In the nose of an outdoor robot, a 1 mm steel mesh covers the opening for cooling air. Design the frame that holds the mesh's edge against a 3 mm plastic panel and finishes it visibly. With x across and y up the face, panel and mesh share four holes at (±150, −47) and (±84, 61). The mesh sheet is 336 mm wide at y −68 and narrows to 232 mm at y 70; its open cells lie within about 292 mm at the foot and 208 mm at y 52. The panel's flat floor ends at y −70 and y 94. Head lamps 36 mm across sit at (±199, 45). No screw heads should show in front, and rain must run off. We need 20 a year, none longer than 400 mm.

The frame follows a tapering mesh and has to hide its screws, so it needs depth and blind holes. Printed PA12 gives both without a mould, which 20 pieces a year wouldn't repay. At 340 mm it fits the length limit.

It is an arch, open at the foot, so water and sand fall out instead of collecting on a sill. Its outline is 2 mm larger than the mesh along the sides and top, and covers the cut edge there. The inside follows the open cells, so the frame takes almost no air.

The bars are 20 to 24 mm wide and 14 mm high. This leaves about 10 mm of plastic beside each lower screw. The four holes are 3.3 mm wide and 11 mm deep, for 4.2 mm tapping screws driven from behind through panel and mesh. They stop 3 mm below the front.

A 5 mm chamfer breaks the front edges, except at the feet. The part is painted against sun.

The part in build123d (millimetres):

```python
"""Grille frame."""

from build123d import *

SIDES = (-1, 1)
GRILLE_OUT = ((170, -68, 0), (118, 72, 36))
GRILLE_IN = ((146, -68, 0), (104, 52, 24))
GRILLE_HIGH = 14
GRILLE_SCREWS = [(s * x, y) for s in SIDES for x, y in ((150, -47), (84, 61))]


def outline(points):
    """A closed outline; a point's third number rounds that corner."""
    with BuildSketch() as sketch:
        Polygon(*[p[:2] for p in points], align=None)
        for p in points:
            if len(p) > 2 and p[2]:
                fillet(sketch.vertices().sort_by_distance((p[0], p[1], 0))[0], p[2])
    return sketch.sketch


def both_halves(half):
    """The corners of an outline that is symmetric about its Y axis."""
    return [*half, *[(-p[0], *p[1:]) for p in reversed(half)]]


def bores(points, d, plane=Plane.XY):
    """Circles to cut holes with."""
    with BuildSketch(plane) as sketch:
        with Locations(*[tuple(p[:2]) for p in points]):
            Circle(d / 2)
    return sketch.sketch


with BuildPart() as frame:
    with BuildSketch():
        add(outline(both_halves(GRILLE_OUT)))
        add(outline(both_halves(GRILLE_IN)), mode=Mode.SUBTRACT)
    extrude(amount=GRILLE_HIGH)
    chamfer([e for e in frame.edges().group_by(Axis.Z)[-1] if e.center().Y > GRILLE_OUT[0][1] + 1], 5)
    extrude(bores(GRILLE_SCREWS, 3.3), GRILLE_HIGH - 3, mode=Mode.SUBTRACT)

result = frame.part
```
